- Clamps the front glass stack of a projector lens into its cell, and can be undone for cleaning.
- Datum: the cell's front face; distances run rearward.
- Cell: M70 × 0.5 female thread from 0.1 to 2.5 mm, then a relief to 3.7 mm.
- Glass: 65 mm across, convex front of 74.1 mm radius, with its vertex 4.4 mm ahead of the datum. Touch it only outside 62 mm, where the face lies 2.4 mm behind.
- The grip's lip, bore 67.4 mm, covers the cell's mouth just ahead of the datum. Nothing may stand out past the datum, and features for tools should hide behind the lip.
- Visible from the front, beside the projected beam: no glare.
- Load: the weight of the glass and light clamping.
- 4,000 a year.

A fine thread of 70 mm on a thin ring wants turned metal, so it is 6061-T6 from tube, black anodised against glare. The male thread is cut 0.09 mm under size, which leaves room for the anodising on both halves.

The ring is 2.3 mm thick. It ends 0.1 mm below the cell's face and has about 1.3 mm of thread, or two and a half turns, which is enough for the weight of the glass.

Its flat rear face meets the convex glass on the edge of the 62 mm bore, at the rim of the clear zone. Toward the front the bore opens to 63.6 mm, which cuts less of the spreading beam than a straight bore would.

Two slots, 2 mm wide and 0.7 mm deep, take a spanner. They start at 33.7 mm radius and run out through the rim, so the grip's lip covers them once it is on.

The part in FreeCAD (millimetres):

```python
"""Retainer. z runs rearward, and the cell's front face, the datum, is at z = 7."""

from math import sqrt
import FreeCAD as App
import Part
from FreeCAD import Vector

# element 1: z of the front vertex, front radius and front clear radius
LENS_Z, LENS_FRONT, LENS_FRONT_CLEAR = 2.6, 74.1, 31
CHAMFER = 0.3
RETAINER_D = 70
RETAINER_Z = 7.1
SPANNER_W, SPANNER_DEPTH = 2, 0.7  # two slots in the retainer, behind the grip's lip
LIP_R = 33.7

bore, rim = LENS_FRONT_CLEAR, RETAINER_D / 2
seat = LENS_Z + LENS_FRONT * (1 - sqrt(1 - (bore / LENS_FRONT) ** 2))

retainer_outline = [
    (bore + 0.8, RETAINER_Z),
    (rim, RETAINER_Z),
    (rim, seat - CHAMFER),
    (rim - CHAMFER, seat),
    (bore, seat),
    (bore, seat - 0.5),
]

points = [Vector(r, 0, z) for r, z in retainer_outline]
profile = Part.Face(Part.makePolygon(points + points[:1]))
ring = profile.revolve(Vector(0, 0, 0), Vector(0, 0, 1), 360)

# each slot has a round inner end and runs out through the rim
half = SPANNER_W / 2
inner, outer = LIP_R + half, LIP_R + 3 * SPANNER_W
start = Vector(inner, half, RETAINER_Z)
end = Vector(inner, -half, RETAINER_Z)
slot_outline = Part.Wire([
    Part.Arc(start, Vector(LIP_R, 0, RETAINER_Z), end).toShape(),
    Part.makeLine(end, Vector(outer, -half, RETAINER_Z)),
    Part.makeLine(Vector(outer, -half, RETAINER_Z), Vector(outer, half, RETAINER_Z)),
    Part.makeLine(Vector(outer, half, RETAINER_Z), start),
])
slot = Part.Face(slot_outline).extrude(Vector(0, 0, SPANNER_DEPTH))
spanner_slots = [slot, slot.rotated(Vector(0, 0, 0), Vector(0, 0, 1), 180)]

result = ring.cut(spanner_slots)
Part.show(result)
```
